At the top of a robot's torso one part joins two columns and carries the neck, its motor and two loudspeakers.

Datum: neck axis at the columns' top face; y rearward; mm.
- Columns: M5 at (±50, ±10).
- Neck housing, standing on top at z 3: spigot 51, four M5 on a 63 circle at 45°.
- Motor, on top at y 71.3: pilot 22, four M3 on a 43.8 circle, at 0° and 90°. It slides 4.5 forward and 1.5 back to fit and tension a belt.
- Position sensor: M3 at (±9.5, −54).
- Loudspeakers: centres at (±154.8, 0, −60.7), facing outward, tops leaning in 9°; cone 60, M3 on a 53 square.
- Speaker covers: 3.5 mm screws, 46 above and below those centres.
- Neck moment: 46 N m in any direction, from a jerk of 100 N at the head's top.
- Shell inside: y ±140.
- 1,000 yearly, indoors.

All these neighbours can share one sheet, which fixes the motor to the neck bearings without adjustment between brackets. It is 3.04 mm mild steel, laser cut, with a wing bent down at each end, then zinc-plated. Steel of this thickness takes six turns of an M3 thread, so sensor and speakers need no nuts.

The wings are 80 mm wide, which leaves metal round the 61 mm speaker openings, and they lean the 9 degrees that the speakers ask for. The middle widens from 80 mm to reach from y −62 to 104, so that it carries the sensor in front and the motor behind.

Sideways, the neck's 46 N m puts 460 N on each column. Over the 28 mm to the housing's screws that bends an 80 mm width of the plate to about 105 MPa, under half of the steel's 235 MPa. Fore and aft is the harder case: the moment twists the plate between housing and columns with 23 N m on each side, which shears the same 80 mm width to about 93 MPa, some 70% of the 136 MPa at which this steel yields in shear. The motor's pilot and screw holes are slots 6 mm longer than they are wide, for the belt.

The part in build123d (millimetres):

```python
"""Shoulder plate. Here z counts from the floor: the columns' top face, z 0 in the brief, is SHOULDER_PLATE_Z, 639.52."""

import math
from build123d import *

STOUT = 3.04
PLATE = 4.76
CLEAR = {2: 2.4, 3: 3.4, 4: 4.5, 5: 5.5, 6: 6.6, 8: 9}  # clearance holes
CHASSIS_Z = 70
CHASSIS_TOP = CHASSIS_Z + PLATE
POST_L = 90
UPPER_Z = CHASSIS_TOP + POST_L
UPPER_TOP = UPPER_Z + PLATE
SHOULDER_X, SHOULDER_Z, SHOULDER_LEAN = 174.5, 582, 9
CAP_BOSS = 46
SPEAKER_DEEP = 20
COLUMN_X = 50
COLUMN_L = 470
COLUMN_CORE_Y = 10
SHOULDER_PLATE_Z = UPPER_TOP + COLUMN_L
SHOULDER_PLATE_TOP = SHOULDER_PLATE_Z + STOUT
SHOULDER_PLATE, WING_W, WING_BELOW = (66, -62, 104), 80, 56  # what places the corners of the widened middle (at x 36, 96 and 30), and its front and rear edge
SPEAKER_CUT, SPEAKER_PITCH = 61, 53
HOUSING_SPIGOT = 51
HOUSING_PCD = 63
HOME_Y = -54
HOME_PITCH = 19
STEPPER_Y, STEPPER_PITCH = 71.3, 31  # NEMA 17, turned 45 degrees so that the belt covers none of its screws
STEPPER_SLIDE = (-4.5, 1.5)  # slid in, the belt passes over the small pulley's flange
Z = Vector(0, 0, 1)


def sin(degrees):
    return math.sin(math.radians(degrees))


def cos(degrees):
    return math.cos(math.radians(degrees))


def tan(degrees):
    return math.tan(math.radians(degrees))


def bearing(radius, angle):
    """The point in plan at that angle from straight ahead."""
    return radius * sin(angle), -radius * cos(angle)


def folded(plane, line, t, width, corner=3):
    """A strip of sheet that lies to the left of a line of corners, bent to an inside radius of its thickness, and centred on the plane."""
    points = [Vector(point) for point in line]
    lefts = [Z.cross(b - a).normalized() for a, b in zip(points, points[1:])]
    mitres = [lefts[0], *[(a + b) / (1 + a.dot(b)) for a, b in zip(lefts, lefts[1:])], lefts[-1]]
    others = [point + mitre * t for point, mitre in zip(points, mitres)]
    with BuildPart() as strip:
        with BuildSketch(plane.offset(-width / 2)) as section:
            Polygon(*points, *reversed(others), align=None)
            for k, (a, b) in enumerate(zip(lefts, lefts[1:]), 1):
                turns_left = a.cross(b).Z > 0
                fillet(section.vertices().sort_by_distance(points[k])[0], t * (1 + turns_left))
                fillet(section.vertices().sort_by_distance(others[k])[0], t * (2 - turns_left))
        extrude(amount=width, dir=plane.z_dir)
        if corner:
            fillet(across_sheet(strip.part, t), corner)
    return strip.part


def across_sheet(part, t):
    """The corners of a sheet piece's outline."""
    return [edge for edge in part.edges().filter_by(GeomType.LINE) if abs(edge.length - t) < 1e-4]


def mirrored(half):
    """A line of points with its mirror image about x = 0 in front of it."""
    return [(-x, y) for x, y in reversed(half)] + list(half)


def four(x, y, about=(0, 0)):
    """The corners of a rectangle of holes."""
    return [(about[0] + i * x, about[1] + j * y) for i in (-1, 1) for j in (-1, 1)]


def circle_of(pcd, count=4, first=45):
    return [bearing(pcd / 2, first + k * 360 / count) for k in range(count)]


def shoulder_plane(side):
    """The shell's flat under a speaker cover, 20 outside the wing: x up the flat, z outward."""
    return Plane((side * SHOULDER_X, 0, SHOULDER_Z), (-side * sin(SHOULDER_LEAN), 0, cos(SHOULDER_LEAN)), (side * cos(SHOULDER_LEAN), 0, sin(SHOULDER_LEAN)))


SIDES = (-1, 1)


def on(plane, spots, lift=0.0):
    """Planes like this one at points of it."""
    return [Plane(plane.from_local_coords((x, y, lift)), plane.x_dir, plane.z_dir) for x, y in spots]


COLUMN_SCREWS = four(COLUMN_X, COLUMN_CORE_Y)


def wing(side):
    """The outer face of a wing of the shoulder plate, where loudspeaker and cover sit."""
    return shoulder_plane(side).offset(-SPEAKER_DEEP)


SHOULDER_FACE = Plane.XY.offset(SHOULDER_PLATE_TOP)
SPEAKER_SCREWS, CAP_SCREWS = four(SPEAKER_PITCH / 2, SPEAKER_PITCH / 2), [(side * CAP_BOSS, 0) for side in SIDES]
STEPPER_SCREWS = [(x, STEPPER_Y + y) for x, y in circle_of(math.hypot(STEPPER_PITCH, STEPPER_PITCH), first=0)]
HOME_SCREWS = [(side * HOME_PITCH / 2, HOME_Y) for side in SIDES]

half, front, rear = SHOULDER_PLATE
middle, tip = wing(1).origin, wing(1).from_local_coords((-WING_BELOW, 0, 0))
knee = middle.X - (SHOULDER_PLATE_TOP - middle.Z) * tan(SHOULDER_LEAN)
with BuildPart() as plate:
    add(folded(Plane.XZ, mirrored([(knee, SHOULDER_PLATE_TOP), (tip.X, tip.Z)])[::-1], STOUT, WING_W))
    with BuildSketch(Plane.XY.offset(SHOULDER_PLATE_Z)) as plan:
        Polygon(*mirrored([(half - 30, front), (half + 30, -WING_W / 2), (half + 30, WING_W / 2), (half - 36, rear)]), align=None)
        fillet(plan.vertices().filter_by_position(Axis.X, -half, half), 10)
    extrude(amount=STOUT)
    with BuildSketch(SHOULDER_FACE):
        for d, spots in (HOUSING_SPIGOT + 0.3, [(0, 0)]), (CLEAR[5], COLUMN_SCREWS + circle_of(HOUSING_PCD)), (3, HOME_SCREWS):
            with Locations(*spots):
                Circle(d / 2)
        for d, spots in (22.2, [(0, STEPPER_Y)]), (CLEAR[3], STEPPER_SCREWS):  # slots that tension the belt
            with Locations(*[(x, y + sum(STEPPER_SLIDE) / 2) for x, y in spots]):
                SlotCenterToCenter(STEPPER_SLIDE[1] - STEPPER_SLIDE[0], d, rotation=90)
    extrude(amount=-STOUT, mode=Mode.SUBTRACT)
    for d, spots in (SPEAKER_CUT, [(0, 0)]), (3, SPEAKER_SCREWS), (4, CAP_SCREWS):
        with Locations(*on(wing(-1), spots), *on(wing(1), spots)):
            Hole(d / 2, STOUT)

result = plate.part
```
